The motor lead of a steered wheel has to be held ahead of its knuckle, so that it bends in a controlled curve and stays off the suspension. Design the bracket for it.

Datum: the kingpin's axis at axle height; x outward along the axle, y rearward, z up. The knuckle's front face is at y −25, 40 mm wide and 100 high. A rubber-lined P-clip for the 11 mm lead lies flat on the bracket's upper face. The lead's centre is at x −25, y −105, and the clip's M5 screw at x −12; the band is 12 wide.

The upright's cheek plate stands still at y −45 to −51, while the bracket turns through its opening, its clip end swinging up to 34° outboard and 27° inboard. That opening reaches x −76, and at its inner end spans z −9 to +16.

Allow 50 N up or down at the clip for a snagged branch. Left and right wheels each need one, 100 a year in all.

The narrow opening in the cheek asks for something thin in height, so a flat plate at axle level is enough. I laser-cut it from 4 mm S235, weld its edge to the knuckle's front and paint it with the knuckle.

The snag load bends it across its thickness. At the 28 mm wide root, 50 N × 80 mm = 4 N m gives 54 MPa. In 2 mm sheet it would be 214, close to yield.

The plate runs forward from the root and leans inboard to the clip. Its end spans x −29 to −2, so the band has a bed under the lead and the screw has 10 mm of metal outboard of it. The screw hole is 5.5 mm, and the corners near the lead are rounded.

Having no folds, the same piece turned over fits the other wheel, with the clip still on top.

The part in CadQuery (millimetres):

```python
"""Lead stay. About the kingpin. It is welded to the knuckle's front, and carries the clip of the wheel's lead."""

import cadquery as cq

PLATE = 4
BLOCK = (40, 50, 100)  # along the axle, along the carrier, upright
STAY_CLIP = (-25, -105)
CLIP_SCREW = 13
CLIP_HOLE = 5.5

(x, y), root = STAY_CLIP, -BLOCK[1] / 2
outline = [(-14, root), (-14, y + 28), (x - 4, y + 10), (x - 4, y - 10), (x + CLIP_SCREW + 10, y - 10), (14, root)]
stay = cq.Workplane("XY", origin=(0, 0, -PLATE / 2)).polyline(outline).close().extrude(PLATE)
for k, r in {1: 12, 2: 5, 3: 5, 4: 8}.items():
    stay = stay.edges(cq.selectors.NearestToPointSelector((*outline[k], 0))).fillet(r)

stay = (
    stay.copyWorkplane(cq.Workplane("XY", origin=(0, 0, PLATE / 2)))
    .pushPoints([(x + CLIP_SCREW, y)])
    .hole(CLIP_HOLE)
)

result = stay
```
